Between the aluminium frame of a belt axis and its pulley housing goes one plate, through which both belt runs pass. It has to hold the housing square to the frame under a belt pull of 3,360 N towards the frame, and against the 21.4 N m of the motor that hangs on the housing.

Heights are from the frame's underside, widths from its centreline. The frame is 132 wide; its end face reaches up to 34 mm where the plate bears. It offers M5 threads at (±42, 7) and (±41, 22) and 4 mm dowel holes at (±41, 30.5). The housing is 72 mm square, centred at height 39, with M6 threads at (±26, 11) and (±26, 67) and dowel holes at (±26, 39). The belt is 32 mm wide; its runs take up heights 19 to 21.7 and 56.3 to 59. The tool plate passes at 78. We build 300 a year.

Housing and frame overlap in height, so each set of screws has to hide from the other neighbour. The M5 heads sink into the outer face beside the housing, and the M6 heads into the face that meets the frame. At 12 mm thick, 5.5 mm stays under every head and the 6 mm heads still lie below the surface.

The pull acts 5 mm above the edge where the plate bears: 3,360 N × 5 mm = 16.8 N m, and the motor's 21.4 N m can add to it. The lower M5 pair, 27 mm below that edge, holds both with about 710 N a screw.

Two slots of 42 × 8 mm let the belt through, with at least 2.5 mm above and below it. I mill the plate from 6061, 120 × 75 mm, and anodise it black. All four dowel holes are made in one set-up, because they alone line up the pulley with the frame.

The model, in CadQuery:

```python
"""Drive end plate."""

import cadquery as cq

CLEAR = {3: 3.4, 4: 4.5, 5: 5.5, 6: 6.6}
CBORE = {4: 8, 5: 9.5, 6: 11}
MOUTH = 0.3
DOWEL_PRESS = 3.98
PORT_PLACES = [(42, 7), (41, 22)]
PORTS = [(s * y, z) for s in (-1, 1) for y, z in PORT_PLACES]
BASE_DOWELS = [(s * 41, 30.5) for s in (-1, 1)]
AXIS_Z = 39
PULLEY_D = 37
PLATE_W, PLATE_H, PLATE_T, PLATE_R, PLATE_SEAT = 120, 75, 12, 3, 5.5
WINDOW_W, WINDOW_H = 42, 8
WINDOW_ZS = [AXIS_Z + s * PULLEY_D / 2 for s in (-1, 1)]
HOUSING_SCREW_Y = 26
HOUSING_SCREWS = [(s * HOUSING_SCREW_Y, t * 28) for s in (-1, 1) for t in (-1, 1)]
HOUSING_DOWELS = [(s * HOUSING_SCREW_Y, 0) for s in (-1, 1)]


def end_plate():
    """Lying on the face that meets the base: x across the module, y up."""
    return (
        cq.Workplane("XY")
        .box(PLATE_W, PLATE_H, PLATE_T, centered=(True, False, False))
        .edges("|Z")
        .fillet(PLATE_R)
        .copyWorkplane(cq.Workplane("XY", origin=(0, 0, PLATE_T)))
        .pushPoints(PORTS)
        .cboreHole(CLEAR[5], CBORE[5], PLATE_T - PLATE_SEAT)
        .copyWorkplane(cq.Workplane("back"))
        .pushPoints(BASE_DOWELS)
        .cskHole(DOWEL_PRESS, DOWEL_PRESS + 2 * MOUTH, 90)
    )


result = (
    end_plate()
    .copyWorkplane(cq.Workplane("XY"))
    .pushPoints([(0, y) for y in WINDOW_ZS])
    .slot2D(WINDOW_W, WINDOW_H)
    .cutBlind(PLATE_T)
    .copyWorkplane(cq.Workplane("back"))
    .pushPoints([(x, AXIS_Z + y) for x, y in HOUSING_SCREWS])
    .cboreHole(CLEAR[6], CBORE[6], PLATE_T - PLATE_SEAT)
    .copyWorkplane(cq.Workplane("XY", origin=(0, 0, PLATE_T)))
    .pushPoints([(x, AXIS_Z + y) for x, y in HOUSING_DOWELS])
    .cskHole(DOWEL_PRESS, DOWEL_PRESS + 2 * MOUTH, 90)
)
```
